- Leads a drone's arm out of its hull and keeps spray and sea water out. An inner frame holds the arm; the thin nylon hull must not.
- The arm is a round aluminium tube, 30 mm outside, which slides in from outside at assembly.
- Datum: the hull's outer face, square to the arm. The hull has a 37.4 mm hole there, 15 mm deep.
- The arm bends a little in flight and on landing, and the joint must follow it.
- Two ring clamps, 34 mm in bore and 12 mm wide, centred 20 and 62 mm outside the face, fix this part to the arm.
- The seal on the arm is an O-ring of 30 x 2 mm.
- Sixty a year.

Two joints need sealing: one on the arm, one in the hull. The part is turned from 6061-T6 tube, then slit and anodised.

A spigot of 36 mm stands 14 mm deep in the 37.4 mm hole. The 0.7 mm all round is for elastic sealant, which follows the arm's bending and passes little load to the nylon. A flange of 44 x 6 mm covers the joint.

That flange stands 0.7 mm off the hull's face, on a bed of the same sealant. Straight on the face, with no gap, an arm that bends tilts it hard against the nylon and the hull takes load that it must not. Clamp the part to the arm at that gap, with the arm fixed in its frame, and only then let the sealant cure.

The O-ring lies inside that flange, where there is metal enough for its groove: 33.2 mm across and 2.8 wide. The gap to the arm is 1.6 mm, so the 2 mm cord is squeezed by 20 %.

Outside, a sleeve of 34 mm with a 30.2 mm bore runs out to 76 mm and carries both clamps. One slit, 2 mm wide, lets it close on the arm. It starts 13 mm out, 9 mm beyond the groove, so it opens no path round the seal.

The part in FreeCAD (millimetres):

```python
"""Arm socket."""

import FreeCAD as App
import Part
from FreeCAD import Vector

SOCKET_D, SOCKET_L, SOCKET_BORE = 34, 76, 30.2
SPIGOT_D, SPIGOT_L, FLANGE_D, FLANGE_T = 36, 14, 44, 6
SOCKET_BED = 0.7  # elastic sealant between the flange and the hull's face, which is at z = 0
SEAL_X, SEAL_GROOVE_D, SEAL_GROOVE_W = 1, 33.2, 2.8  # for an O-ring 30 x 2
SOCKET_SLIT, SOCKET_SLIT_START = 2, 14


def turned(profile):
    """A solid of revolution about z through (radius, z) points."""
    points = [Vector(x, 0, z) for x, z in profile]
    face = Part.Face(Part.makePolygon(points + points[:1]))
    return face.revolve(Vector(0, 0, 0), Vector(0, 0, 1), 360)


SOCKET = [(SPIGOT_D / 2 - 0.5, -SPIGOT_L), (SPIGOT_D / 2, 0.5 - SPIGOT_L), (SPIGOT_D / 2, SOCKET_BED), (FLANGE_D / 2, SOCKET_BED),
          (FLANGE_D / 2, SOCKET_BED + FLANGE_T - 1), (FLANGE_D / 2 - 1, SOCKET_BED + FLANGE_T),
          (SOCKET_D / 2, SOCKET_BED + FLANGE_T), (SOCKET_D / 2, SOCKET_L - 0.5), (SOCKET_D / 2 - 0.5, SOCKET_L)]

r = SOCKET_BORE / 2
p = turned([(r, -SPIGOT_L), *SOCKET, (r + 0.5, SOCKET_L), (r, SOCKET_L - 0.5)])
p = p.cut(Part.makeCylinder(SEAL_GROOVE_D / 2, SEAL_GROOVE_W, Vector(0, 0, SEAL_X)))

w = SOCKET_SLIT / 2
slit_end = Part.Arc(Vector(-w, 0, SOCKET_SLIT_START), Vector(0, 0, SOCKET_SLIT_START - w),
                    Vector(w, 0, SOCKET_SLIT_START)).toShape()
slit_sides = Part.makePolygon([Vector(w, 0, SOCKET_SLIT_START), Vector(w, 0, SOCKET_L + 2),
                               Vector(-w, 0, SOCKET_L + 2), Vector(-w, 0, SOCKET_SLIT_START)])
slit = Part.Face(Part.Wire([slit_end, *slit_sides.Edges]))
p = p.cut(slit.extrude(Vector(0, SOCKET_D, 0)))

result = p
Part.show(result)
```
